An air cylinder's piston stops against a soft ring at each end of its stroke. The same ring serves both ends, so 20,000 are needed a year.

- Seat: a round recess 1.2 mm deep, 26 mm across at its floor, with sides leaning in at 14° to a 25.4 mm mouth. The ring must go in by hand and stay in.
- It holds the piston 1 mm off the surrounding wall.
- The piston's flat face starts at 17.4 mm diameter; inside that, a nut stands proud at one end and a 12 mm rod passes at the other. Both must stay free.
- Air arrives outside the ring through a 2.5 mm hole and must reach the middle of the piston while the piston rests on the ring.
- Load: 804 N held, 1,206 N in a proof test, and impacts of 0.03 J once a second.
- Greased, -20 to +80 °C.

The ring must be soft enough to snap in and tough enough for repeated blows, so I mould it in TPU.

It is 2.2 mm high: 1.2 in the recess and 1 proud. Its sides lean at the recess's 14°. The leading edge is 25.2 mm, which enters the 25.4 mm mouth, and widens within 0.35 mm to a 25.8 mm rim that snaps past by 0.4 mm. The mould parts at this rim, so neither half has an undercut.

The 19 mm bore clears nut and rod and keeps the whole ring on the piston's flat face. Four notches, 3 mm wide and 0.8 mm deep, give 9.6 mm² for air, about twice the supply hole's area, and open along the mould's pull. The remaining face is about 168 mm², so 804 N gives 4.8 MPa and the proof test 7.2 MPa. Set and life need a test.

CAD program (build123d, mm):

```python
"""Buffer."""

from math import radians, tan
from build123d import *

BUFFER_D, BUFFER_BORE, BUFFER_SEAT, BUFFER_PROUD = 26, 19, 1.2, 1
DOVETAIL, NOTCHES, NOTCH_W, NOTCH_DEPTH = 14, 4, 3, 0.8
BUFFER_NOSE, BUFFER_LEAD = 25.2, 0.35  # a lead-in that enters the recess's mouth
BUFFER_RIM = BUFFER_D - 2 * BUFFER_LEAD * tan(radians(DOVETAIL))

height = BUFFER_SEAT + BUFFER_PROUD
top = BUFFER_D - 2 * height * tan(radians(DOVETAIL))
with BuildPart() as buffer:
    with BuildSketch(Plane.XZ):
        Polygon((BUFFER_BORE / 2, 0), (BUFFER_NOSE / 2, 0), (BUFFER_RIM / 2, BUFFER_LEAD), (top / 2, height),
                (BUFFER_BORE / 2, height), align=None)
    revolve(axis=Axis.Z)
    # Notches let the air reach the middle of the piston
    with BuildSketch(Plane.XY.offset(height)):
        with PolarLocations(BUFFER_D / 2, NOTCHES, 180 / NOTCHES):
            Rectangle(BUFFER_D / 2, NOTCH_W)
    extrude(amount=-NOTCH_DEPTH, mode=Mode.SUBTRACT)

result = buffer.part
```
